One of two discs that hold the eight rollers of a 100 mm mecanum wheel; 200 a year. Zero is the wheel's middle plane, plus is outward.

- Roller axes cross the middle plane 39 mm from the axle, at 45 degrees to it and square to that radius. Seen from outside, each axis runs clockwise as it comes outward. The rollers are spaced by 45 degrees.
- Along each axis from the roller's middle: the roller's end, 15 mm across, at 25 mm; the face of the steel washer sunk in that end, 11 × 0.5 mm, at 25.2; the running face of a thrust washer, 11 × 0.5 mm, at 25.35, fixed to the disc; the end of a 4 mm steel pin at 31.5, with a 1 mm cone.
- The pins are pushed in from the other disc. They must stop here, hold tight, and come out again in a depot.
- Hub: face at 14.5, spigot 24.96 mm up to 19, four M4 threads and a 4 mm dowel on a 34 mm circle. The dowel lies midway between two threads, on a radius where a roller's axis crosses the middle plane.
- A fixed bearing ring, 42 mm across, reaches in to 28.4; the frame is at 32.
- Stay within 48 mm of the axle.
- Each pin end: 740 N across. Through the washer, along the roller's axis: 500 N.

Eight slanted pockets in a round body suit a turned blank that is then milled on a tilt. Aluminium 6061-T6 keeps the wheel light.

The disc is 94 mm across, so it stays 3 mm off the floor. Its rim runs from 14.5 to 28 mm, which gives the pins depth. The middle is dished to 19 mm, leaving a 4.5 mm web and room for the screw heads behind the bearing ring.

Each notch is 16 mm wide at its floor, about 0.5 mm clear round the roller's end, and opens by 15 degrees a side. A recess of 11.1 mm, 0.3 mm deep, centres the thrust washer.

The pin hole is 3.98 mm, a press fit of 0.02 mm. At 31.1 mm from the roller's middle it steps down to 2.8 mm, where the pin's cone seats. The small hole goes on through the rim, so a drift can knock the pin out.

The part in CadQuery (millimetres):

```python
"""Near disc."""

from math import cos, radians, sin, tan
import cadquery as cq

EDGE = 0.3  # broken edges
LEAD_IN = 0.5  # chamfer of whatever is pushed in
M4_CLEAR = 4.5
WHEEL_D = 100
ROLLERS = 8
ROLLER_SLANT = 45
ROLLER_D, ROLLER_L = 22, 50
ROLLER_ORBIT = (WHEEL_D - ROLLER_D) / 2
THRUST_D = 11
THRUST_T = 0.5
THRUST_SUNK, THRUST_SEAT_D = 0.3, THRUST_D + 0.1  # each lies in a recess
CORE_L = ROLLER_L - 2 * THRUST_SUNK
ROLLER_PLAY = 0.15  # at each end
PIN_D, PIN_L, PIN_CONE = 4, 63, 1  # h6, the raceway of the needles
PIN_PRESS = 0.02  # both ends are tight in the discs, which keeps the pin straight in its bearings
NEAR_PIN_HOLE = PIN_D - PIN_PRESS
KNOCK_OUT_D = 2.8
PIN_STEP = PIN_L / 2 - (KNOCK_OUT_D - PIN_D) / 2 - PIN_CONE  # the near cone of the pin seats here
DISC_D, DISC_IN, DISC_OUT, DISC_ROUND = 94, 14.5, 28, 4
DISH_D, DISH_FLOOR, DISH_ROUND = 67, 19, 3
THRUST_FLOOR = CORE_L / 2 + 2 * THRUST_T + ROLLER_PLAY
NOTCH_FLOOR = THRUST_FLOOR - THRUST_SUNK
NOTCH_D, NOTCH_TAPER, NOTCH_DEPTH, NOTCH_ROUND = 16, 15, 18, 1
HUB_SPIGOT_D = 25
HUB_CIRCLE = 34
HUB_SCREWS = 4
DOWEL_HOLE = 4.03


def polar(radius, angle, centre=(0, 0)):
    return (centre[0] + radius * cos(radians(angle)), centre[1] + radius * sin(radians(angle)))


def roller_planes():
    """One plane for each roller of a disc: at the roller's middle, its z along the pin toward the disc."""
    first = cq.Plane(
        origin=(0, ROLLER_ORBIT, 0),
        xDir=(0, 1, 0),
        normal=(sin(radians(ROLLER_SLANT)), 0, cos(radians(ROLLER_SLANT))),
    )
    return [cq.Location((0, 0, 0), (0, 0, 1), 360 / ROLLERS * k) * cq.Location(first) for k in range(ROLLERS)]


def hub_screws():
    return [polar(HUB_CIRCLE / 2, 360 / HUB_SCREWS * (k + 0.5)) for k in range(HUB_SCREWS)]


def make_notch():
    """The room for one roller's end, along its pin."""
    mouth = NOTCH_D / 2 + NOTCH_DEPTH * tan(radians(NOTCH_TAPER))
    notch = (
        cq.Workplane("XZ")
        .polyline([
            (0, NOTCH_FLOOR - NOTCH_DEPTH),
            (mouth, NOTCH_FLOOR - NOTCH_DEPTH),
            (NOTCH_D / 2, NOTCH_FLOOR),
            (0, NOTCH_FLOOR),
        ])
        .close()
        .revolve(360, (0, 0, 0), (0, 1, 0))
        .faces(">Z")
        .edges()
        .fillet(NOTCH_ROUND)
    )
    # The thrust washer's recess, and the lead-in of the pin hole
    recess = (
        cq.Workplane("XZ")
        .polyline([
            (0, NOTCH_FLOOR),
            (THRUST_SEAT_D / 2, NOTCH_FLOOR),
            (THRUST_SEAT_D / 2, THRUST_FLOOR),
            (PIN_D / 2 + EDGE, THRUST_FLOOR),
            (PIN_D / 2 - EDGE, THRUST_FLOOR + 2 * EDGE),
            (0, THRUST_FLOOR + 2 * EDGE),
        ])
        .close()
        .revolve(360, (0, 0, 0), (0, 1, 0))
    )
    return notch.union(recess)


def make_disc():
    """What both discs share; z runs outward from the middle of the wheel."""
    bore, rim = HUB_SPIGOT_D / 2, DISC_D / 2
    disc = (
        cq.Workplane("XZ")
        .moveTo(bore + LEAD_IN, DISC_IN)
        .lineTo(rim, DISC_IN)
        .lineTo(rim, DISC_OUT - DISC_ROUND)
        .tangentArcPoint((rim - DISC_ROUND, DISC_OUT), relative=False)
        .lineTo(DISH_D / 2, DISC_OUT)
        .lineTo(DISH_D / 2, DISH_FLOOR + DISH_ROUND)
        .tangentArcPoint((DISH_D / 2 - DISH_ROUND, DISH_FLOOR), relative=False)
        .lineTo(bore, DISH_FLOOR)
        .lineTo(bore, DISC_IN + LEAD_IN)
        .close()
        .revolve(360, (0, 0, 0), (0, 1, 0))
    )
    notch = make_notch().val()
    for place in roller_planes():
        disc = disc.cut(cq.Workplane(obj=notch.moved(place)))
    screws = cq.Workplane("XY").pushPoints(hub_screws()).circle(M4_CLEAR / 2).extrude(DISC_OUT)
    dowel = cq.Workplane("XY").center(0, HUB_CIRCLE / 2).circle(DOWEL_HOLE / 2).extrude(DISC_OUT)
    return disc.cut(screws).cut(dowel)


disc = make_disc()
# Each pin stops on a step; a drift through the small hole drives it out
pin_hole = (
    cq.Workplane("XY")
    .circle(NEAR_PIN_HOLE / 2)
    .extrude(PIN_STEP)
    .union(cq.Workplane("XY").circle(KNOCK_OUT_D / 2).extrude(PIN_L))
    .val()
)
for place in roller_planes():
    disc = disc.cut(cq.Workplane(obj=pin_hole.moved(place)))

result = disc
```
